Something has to hold a caster wheel central in its fork, one piece on each side of the wheel. With two casters on a beach wheelchair that makes 8,000 a year.

Take the outer face of the wheel's bearing as datum. The bearing is 10 x 22 x 6 and its inner ring is 13.8 mm outside. The fork's eye, 14 mm outside, has its face at 18 mm. An M10 axle runs through everything and its nut is tightened to 20 Nm, which clamps the stack with about 10 kN. The wheel's hub has a lip round the bearing, 22.5 mm inside and 1.5 mm proud. Lip and outer ring turn; your piece stands still. Salt water and sand reach it.

It is a plain sleeve turned from aluminium 6061-T6 bar and coated black, 18 mm long to fill the gap, with a 10.3 mm bore for the axle.

Only the inner ring may be clamped, so the end at the wheel is a nose 13.4 across, just inside the ring's 13.8. The nose is 3 long. The 22 mm body therefore starts 1.5 mm beyond the turning lip and can't rub on it.

The nose is the weakest section: 10,000 N on 57.7 mm² is 173 MPa, below the yield of 6061-T6. The body's edges are broken by 0.5.

CAD program (CadQuery, mm):

```python
"""Fork spacer. z = 0 is its end at the fork's eye; the nose meets the bearing's face, the brief's datum, at z = 18."""

import cadquery as cq

TUBE = 20
B6900 = (10, 13.8, 22, 6)
FRONT = dict(r=116, width=134, crown=93, shoulder=33, hub=46, tower=14, bolts=22, valve=73, half=57, dish=6, well=6, rim=8, ribs=3, bearing=B6900)
NOSE = 3
FORK_HALF = 86
FORK_EYE = (10.4, 14, TUBE + 2)  # bore, outside and length of the eyes through which the axle clamps


def turned(*corners):
    """A round piece about z, from its (radius, z) corners."""
    return cq.Workplane("XZ").polyline(corners).close().revolve(360, (0, 0), (0, 1))


def nosed_sleeve(bore, outside, nose, length):
    """Corners of a sleeve whose nose bears on a bearing's inner ring only."""
    r = outside / 2
    return [(bore / 2, 0), (r - 0.5, 0), (r, 0.5), (r, length - NOSE - 0.5), (r - 0.5, length - NOSE), (nose / 2, length - NOSE), (nose / 2, length), (bore / 2, length)]


FORK_IN = FORK_HALF - FORK_EYE[2] / 2
FORK_SPACER = nosed_sleeve(10.3, 22, 13.4, FORK_IN - FRONT["half"])

result = turned(*FORK_SPACER)
```
